- Ties together two half clamps at each corner of a quadcopter frame and holds them square while the frame is assembled.
- Datum: the corner's motor axis. The clamps' flat tops are level, 24 × 8 each, centred at (0, -24) and (-24, 0), with M3 threads 9 either side of centre.
- The motor's four M3 screws lie below, on the diagonals, 9.5 or 12.5 from the axis. A 2 mm hex key must reach them from above.
- Small fittings stand on top, held from below by 2.2 mm tapping screws at 8 from the axis, on the x and y axes.
- At the rear corners a bumper rod's clip can pull up with 39 N; at the front there is only a 6 g sensor on its bracket.
- Wet surroundings.
- Four per craft, 100 a year.

The job is flat and lightly loaded, so a 2 mm plate of phenolic laminate is enough. It is about half as dense as aluminium and does not corrode. It is routed from sheet, which sets the plain outline with 3 mm corner radii.

Two arms, 26 mm wide, reach 30 mm from the axis and cover the clamps with a little to spare. Between them the plate is one web, and that web holds the clamps at 90°. Four 3.4 mm holes take the screws that hold the plate to the clamps.

The motor screws may sit on either of two radii. A single 6 mm hole at 11 mm covers the band from 8 to 14 mm, so the hex key passes in both cases and the motor comes off without opening the frame.

Four 2.5 mm holes at 8 mm radius serve whichever fitting stands on that corner, so all four plates are the same.

CAD program (CadQuery, mm):

```python
"""Mount plate. Gusset over the two saddles of a corner, with holes through which a key reaches the motor's screws."""

import cadquery as cq

PLATE_T = 2
M3_CLEAR = 3.4
SMALL_CLEAR = 2.5
SADDLE_W = 24
SADDLE_BOLTS = 18
MOUNT_SADDLE = 24
PLATE_HOLES_R, PLATE_NOSE_R, PLATE_ARM, KEY_HOLE = 8, 20, 30, 6
MOTOR_HOLES = (19, 25)  # standard pattern of 35 mm outrunners, four M3
DECK_R = 3
SIDES = (1, -1)

SADDLE_HOLES = [side * SADDLE_BOLTS / 2 for side in SIDES]
MOUNT_BOLTS = [(x, -MOUNT_SADDLE) for x in SADDLE_HOLES] + [(-MOUNT_SADDLE, y) for y in SADDLE_HOLES]
SLOT_R = sum(MOTOR_HOLES) / 4

side, nose = SADDLE_W / 2 + 1, PLATE_NOSE_R
plate = (
    cq.Workplane("XY")
    .polyline([(nose, -side / 2), (nose, side / 2), (side / 2, nose), (-side / 2, nose), (-nose, side), (-PLATE_ARM, side), (-PLATE_ARM, -side), (-side, -PLATE_ARM),
               (side, -PLATE_ARM), (side, -nose)])
    .close()
    .extrude(PLATE_T)
    .edges("|Z")
    .fillet(DECK_R)
    .faces(">Z")
    .workplane(origin=(0, 0, 0))
    .pushPoints(MOUNT_BOLTS)
    .hole(M3_CLEAR)
    .polarArray(SLOT_R, 45, 360, 4)
    .hole(KEY_HOLE)
    .polarArray(PLATE_HOLES_R, 0, 360, 4)
    .hole(SMALL_CLEAR)
)

result = plate
```
